Grit and salt water must stay out of the spring and friction chamber of a belt tensioner. Please design the ring that closes the gap between its fixed housing and its arm, which swings through 30°. We need 100,000 a year, for -40 to 120 °C.

Datum: pivot axis; z 0 at the arm's front, negative to the engine. The housing has a round lip, 71.6 mm in diameter at its foot, rising from a groove floor at z -21. The groove's outer wall has a radius of 39.8 mm. Over some 130° the floor is cored away outside radius 36.4, so the ring cannot rely on it for support there. The arm's skirt ends in a flat face at z -17, between radius 36.5 and 39. Both neighbours are aluminium.

A V-ring of black NBR suits this: a foot that sits still on the housing, and a thin lip that rubs on the end of the skirt. It is compression moulded, and parted at the lip's rim, clear of the sealing edge.

The foot is 1.7 mm thick and 2.6 mm high. Its bore is moulded at 70.2 mm and stretched about 1.4 mm over the housing's lip. That stretch has to hold the ring where the floor is missing, also when hot: at 120 °C the rubber outgrows the aluminium by roughly 0.9 mm.

The 0.85 mm lip leans outward and is moulded 0.5 mm past the skirt's face. It bends on contact and keeps pressing as the gap varies, with little drag. The bore's lower edge is bevelled by 0.7 mm, so that it slips over the lip. Set with age is to be tested.

CAD program (CadQuery, mm):

```python
"""Dust seal. A V-ring, drawn as moulded: its foot is stretched over the housing's lip, and its own lip bears on the end of the arm's skirt."""

import cadquery as cq

SKIRT_END = -17
LIP_R = 35.8
GROOVE_FLOOR = -21
SEAL_R, SEAL_FOOT_R, SEAL_ROOT, SEAL_LIP = 38.2, 36.8, -18.4, 0.6
SEAL_STRETCH, SEAL_SQUEEZE = 0.7, 0.5  # on the housing's lip and against the arm's skirt

bore_r, tip = LIP_R - SEAL_STRETCH, SKIRT_END + SEAL_SQUEEZE
seal = (
    cq.Workplane("XZ")
    .polyline([
        (bore_r, GROOVE_FLOOR + 0.7), (bore_r + 0.7, GROOVE_FLOOR), (SEAL_FOOT_R, GROOVE_FLOOR), (SEAL_FOOT_R, SEAL_ROOT),
        (SEAL_R, tip - SEAL_LIP), (SEAL_R - SEAL_LIP, tip), (bore_r, SEAL_ROOT - 0.4),
    ])
    .close()
    .revolve(360, (0, 0, 0), (0, 1, 0))
)

result = seal
```
